Last gear of a robot vacuum's wheel drive: it turns the wheel's axle at a third of its pinion's speed. The pinion is acetal, with 12 teeth, module 0.7, 20° and profile shift +0.3, and lies 16.8 mm away.

Take z from the case floor's far face, gears on the minus side. The axle has a 4 mm seat with a straight knurl rising to 4.2 mm, a shoulder at z −3.15 and a clip at −14.0. A 10 mm thrust washer, its face at −2.9, bears on this gear. The pinion's teeth run from −4.2 to −12.1. Behind them, a larger wheel on the pinion's shaft reaches to within 5 mm of the axle's centre. Case bosses begin 13.6 mm from that centre.

Peak torque is 0.69 N·m. The air is damp, with a film of grease. 200,000 a year.

Nylon (PA6) runs well against an acetal pinion, and moulding suits the volume. A third of the speed asks for 36 teeth, and a shift of −0.3 keeps the 16.8 mm centres. The tip radius is 13.1 mm, inside the bosses. Each tooth is thinned by 0.1 module, because nylon swells in damp air.

The teeth are 7.2 mm wide. At peak they carry 0.69 / 0.0126 = 55 N, or 55 / (7.2 × 0.7 × 0.28) = 39 MPa at the root with a form factor of 0.28.

The hub is 10.75 mm long, for grip on the knurl, and 8.4 mm across, so it passes the neighbouring wheel by 0.8 mm. Its bore is 3.94 mm, a press fit up to the shoulder. Coring from both sides leaves a 2 mm web in the middle. Three gates fill the gear evenly. They sit on pads outside the washer and 0.5 mm below the thrust face, so their scars can't rub.

CAD program (CadQuery, mm):

```python
"""Output gear."""

import math
import cadquery as cq


def polar(radius, angle, centre=(0, 0)):
    return centre[0] + radius * math.cos(math.radians(angle)), centre[1] + radius * math.sin(math.radians(angle))


def slope(angle):
    return math.tan(math.radians(angle))


GEARS_FROM = -4
END_PLAY = 0.2
OUTPUT_WHEEL = (0.7, 36, -0.3, 0)  # module, teeth, shift, relief
PRESSURE_ANGLE = 20
THINNING = 0.1  # of the module, off each tooth: leaves the nylon gears room to swell
OUTPUT_W = 7.2
OUTPUT_WEB, OUTPUT_RIM = 2, 1.9
GATES = 3
GATE_PAD_D = 1.8
GEAR_SEAT_D, GEAR_SEAT_PRESS, GEAR_SEAT_EDGE = 4, 0.06, 0.2  # the output gear is pressed on, up to the journal's shoulder
OUTPUT_HUB_D, OUTPUT_HUB, OUTPUT_FACE = 8.4, (-13.9, -3.15), GEARS_FROM - END_PLAY
OUTPUT_GATE_RING, OUTPUT_GATE_Z = 7, OUTPUT_HUB[1] - 0.5  # its gate pads stand outside the washer, and a scar's height below the thrust face


def level(z):
    return cq.Workplane("XY", origin=(0, 0, z))


def gear_radii(gear):
    module, teeth, shift, relief = gear
    pitch = module * teeth / 2
    return pitch - module * (1.25 + relief - shift), pitch, pitch + module * (1 + shift)


def gear_outline(plane, gear):
    """Involute teeth with round roots; the first tooth points along x."""
    module, teeth, shift, relief = gear
    root, pitch, tip = gear_radii(gear)
    pressure = math.radians(PRESSURE_ANGLE)
    base = pitch * math.cos(pressure)
    foot = max(base, root + 0.2 * module)
    involute = lambda angle: math.tan(angle) - angle
    at_pitch = (math.pi / 2 + 2 * shift * math.tan(pressure) - THINNING) / teeth
    flank = [(r, math.degrees(at_pitch + involute(pressure) - involute(math.acos(base / r)))) for r in (foot + (tip - foot) * f for f in (0, 0.2, 0.45, 0.72, 1))]
    step = 360 / teeth
    outline = plane.moveTo(*polar(foot, -flank[0][1]))
    for middle in (k * step for k in range(teeth)):
        rising = [polar(r, middle - half) for r, half in flank]
        falling = [polar(r, middle + half) for r, half in reversed(flank)]
        outline = (
            outline.spline(rising[1:], includeCurrent=True)
            .threePointArc(polar(tip, middle), falling[0])
            .spline(falling[1:], includeCurrent=True)
            .threePointArc(polar(root, middle + step / 2), polar(foot, middle + step - flank[0][1]))
        )
    return outline.close()


back = OUTPUT_FACE - OUTPUT_W
gear = gear_outline(level(back), OUTPUT_WHEEL).extrude(OUTPUT_W)
gear = gear.union(level(OUTPUT_HUB[0]).circle(OUTPUT_HUB_D / 2).extrude(OUTPUT_HUB[1] - OUTPUT_HUB[0]))

hub, rim, depth = OUTPUT_HUB_D / 2, gear_radii(OUTPUT_WHEEL)[0] - OUTPUT_RIM, (OUTPUT_W - OUTPUT_WEB) / 2
for face, way, floor in ((OUTPUT_FACE, -1, "<Y"), (back, 1, ">Y")):  # cored from both sides, the web in the middle
    recess = (
        cq.Sketch()
        .polygon([
            (hub, face),
            (rim, face),
            (rim - depth * slope(3), face + way * depth),
            (hub + depth * slope(3), face + way * depth),
            (hub, face),
        ])
        .vertices(floor)
        .fillet(0.5)
        .reset()
    )
    gear = gear.cut(cq.Workplane("XZ").placeSketch(recess).revolve(360, (0, 0), (0, 1)))

gear = gear.cut(level(OUTPUT_HUB[0]).circle((GEAR_SEAT_D - GEAR_SEAT_PRESS) / 2).extrude(OUTPUT_HUB[1] - OUTPUT_HUB[0]))
gear = gear.faces(">Z").edges(cq.selectors.RadiusNthSelector(0)).chamfer(GEAR_SEAT_EDGE)

web = OUTPUT_FACE - depth
pad_height = OUTPUT_GATE_Z - web
gate_pads = (
    level(web)
    .polarArray(OUTPUT_GATE_RING, 0, 360, GATES)
    .circle(GATE_PAD_D / 2 + pad_height * slope(3))
    .extrude(pad_height, taper=3)
)
result = gear.union(gate_pads)
```
